Six rope winches turn side by side behind a cabinet door. Hands and loose cables must stay off them, while the ropes remain visible. A switch on the door halts the winches within 0.3 s when it is opened. Datum: the centre of the left-hand winch, x to the right, z up.

- The winches are 50 mm across, at every 54 mm in x, alternately at z 0 and z -65.
- Five pillars with M4 threads end in one plane, 4 mm in front of the winches' foremost screws: (42, 20), (174, 20), (282, 20), (108, -70), (228, -70). The screws at (174, 20) and (228, -70) also hold a clip each, for leads and hose, on the guard's front.
- Locking screws at z 54 must stay within reach of a key.
- The whole unit is lowered into the cabinet past a switch. To pass it, nothing below z -46 may lie left of x 1.
- The unit passes an opening from x -40 to 310.
- Only brushing cables and hands load it. 50 a year.

The ropes should be seen, so the sheet is clear, and polycarbonate does not splinter when it is knocked. All pillars end in one plane, so a flat piece of 3 mm sheet does the job. It is cut on a CNC router, as a laser would char and brown the edges of polycarbonate, with no bends and no tooling.

It measures 324 x 136 mm and overlaps every winch, by 2 mm at the sides and 4 mm at the bottom. It covers only their front: fingers can still reach round its open edges, so it is the door's switch that protects them from turning winches. The top edge ends at z 42, below the locking screws, so ropes can be adjusted with the guard in place.

The lower left corner is cut away up to z -35 and as far as x 9. That lets the switch pass as the unit goes in, and uncovers no winch, because the left-hand one belongs to the upper row.

The five holes are 4.5 mm for M4 screws, and the corners are rounded to 6 mm.

CAD program (build123d, mm):

```python
"""Winch guard. Keeps hands and cables off the drive wheels; the tensioners and their locks stand free above it.

Drawn in the cabinet's coordinates: the centre of the left-hand winch lies at x 55, y 420, and y here is the brief's z.
"""

from build123d import *

GUARD_X, GUARD_Z, GUARD_T, GUARD_NOTCH = (28, 352), (326, 462), 3, (64, 385)  # the notch passes the main switch as the unit goes in
PILLARS = [(97, 440), (337, 440), (163, 350), (229, 440), (283, 350)]  # the last two carry clips too
CLEAR = {2.9: 3.2, 3: 3.4, 3.5: 3.9, 4: 4.5, 5: 5.5, 6: 6.6}
UP = (Align.CENTER, Align.CENTER, Align.MIN)


def rod(d, start, end, *places, mode=Mode.ADD):
    """A cylinder from start to end along the z of each place."""
    with Locations(*(places or [Pos()])), Locations((0, 0, min(start, end))):
        Cylinder(d / 2, abs(end - start), align=UP, mode=mode)


def bore(d, start, end, *places):
    rod(d, start, end, *places, mode=Mode.SUBTRACT)


def outline(plane, corners):
    """A sketch through corners (u, v) or (u, v, radius)."""
    if sum(a[0] * b[1] - a[1] * b[0] for a, b in zip(corners, [*corners[1:], corners[0]])) < 0:
        corners = corners[::-1]
    with BuildSketch(plane) as sketch:
        Polygon(*[c[:2] for c in corners], align=None)
        for u, v, r in [c for c in corners if len(c) == 3]:
            fillet(sketch.vertices().sort_by_distance((u, v, 0))[0], r)
    return sketch.sketch


(left, right), (foot, top), (x, z) = GUARD_X, GUARD_Z, GUARD_NOTCH
with BuildPart() as guard:
    extrude(outline(Plane.XY, [(*p, 6) for p in ((x, foot), (right, foot), (right, top), (left, top), (left, z), (x, z))]), GUARD_T)
    bore(CLEAR[4], 0, GUARD_T, *PILLARS)

result = guard.part
```
